Battery and lamp units of a toy pass current through metal posts, two on each unit. A lead can be clipped to a post, or another unit stacked on top of it.

Heights are from the circuit board's top face, where the post stands on a ring-shaped pad:
- 0 to 6.0 mm: a square hole in the plastic cover, 3.3 mm wide at the bottom and 3.2 mm at the top. The post must always land on the pad, not on the cover.
- An M1.6 screw from below reaches 4.0 mm into the post and pulls it down. The post may not turn with it.
- 6.3 to 9.3 mm: a spring clip with a free bore of 4.6 mm grips the post.
- A stacked unit's underside lies at 12.0 mm. Its opening leaves 4.88 mm, and the contact inside it is at 13.9 mm. The post should enter without gripping.
- Up to 0.5 A; handled by children, so no sharp edges and no rust.
- 80,000 a year.

At 80,000 a year a small stepped pin is best headed from wire, which wastes almost no metal. C10C steel is soft enough for that, and nickel plating keeps the contact bright.

The foot is 3.1 mm square with rounded corners, 4.2 mm across them, so the square hole stops it turning while the screw is driven. It is 6.15 mm long in a 6.0 mm hole. The shoulder therefore stays 0.15 mm clear of the cover, and the screw's pull goes into the pad. A tapered tip helps the foot into its hole.

The shank is 4.8 mm. The clip's 4.6 mm ring springs on it, and it slips into the 4.88 mm opening of a stacked unit. At 14.0 mm in all, the post reaches 0.1 mm past the contact above.

The M1.6 thread is 4.8 mm long in a hole 6 mm deep, which leaves the 4.0 mm screw end room. The top edge is chamfered by 0.3 mm, and a shallow groove runs round the shank below it.

The part in FreeCAD (millimetres):

```python
"""Post. Its foot stands on the board's ring pad at z = 0; the shoulder stands just clear of the cover and keeps that side from lifting."""

import FreeCAD as App
import Part
from FreeCAD import Vector

BRICK_H = 9.6
BLOCK_H = 2 * BRICK_H
POST_THREAD = 1.6
POST_THREAD_L = 4.8
POST_DRILL_D = 1.25
POST_DRILL_L = 6
BOARD_Z = 6.2
BOARD_T = 1
BOARD_TOP = BOARD_Z + BOARD_T
SEAT_Z = 13.2  # where a post comes out
POST_D = 4.8  # goes into a brick like a stud, without gripping
POST_TOP = BLOCK_H + 2  # it reaches the post screw's head in a block stacked above
POST_FOOT_AF = 3.1  # a square foot in a square hole keeps it from turning
POST_FOOT_D = 4.2  # over the square's corners
POST_TIP_D = 3
POST_TIP_L = 0.6
POST_FOOT_L = SEAT_Z - BOARD_TOP + 0.15  # longer than its hole, so that the foot always lands on the pad
POST_GROOVE_Z = 18.8
POST_GROOVE_W = 0.5
POST_GROOVE_D = 4.4
POST_CHAMFER = 0.3

part = Part.makeCone(POST_TIP_D / 2, POST_FOOT_D / 2, POST_TIP_L)
part = part.fuse(Part.makeCylinder(POST_FOOT_D / 2, POST_FOOT_L - POST_TIP_L, Vector(0, 0, POST_TIP_L)))
part = part.common(Part.makeBox(POST_FOOT_AF, POST_FOOT_AF, POST_FOOT_L, Vector(-POST_FOOT_AF / 2, -POST_FOOT_AF / 2, 0)))

shank = Part.makeCylinder(POST_D / 2, POST_TOP - BOARD_TOP - POST_FOOT_L, Vector(0, 0, POST_FOOT_L))
top_edge = max(shank.Edges, key=lambda e: e.CenterOfMass.z)
shank = shank.makeChamfer(POST_CHAMFER, [top_edge])
part = part.fuse(shank).removeSplitter()

groove_base = Vector(0, 0, POST_GROOVE_Z - BOARD_TOP)
groove = Part.makeCylinder(POST_D, POST_GROOVE_W, groove_base)
groove = groove.cut(Part.makeCylinder(POST_GROOVE_D / 2, POST_GROOVE_W, groove_base))
part = part.cut(groove)

part = part.cut(Part.makeCylinder(POST_THREAD / 2, POST_THREAD_L))
part = part.cut(Part.makeCylinder(POST_DRILL_D / 2, POST_DRILL_L))

result = part.removeSplitter()
Part.show(result)
```
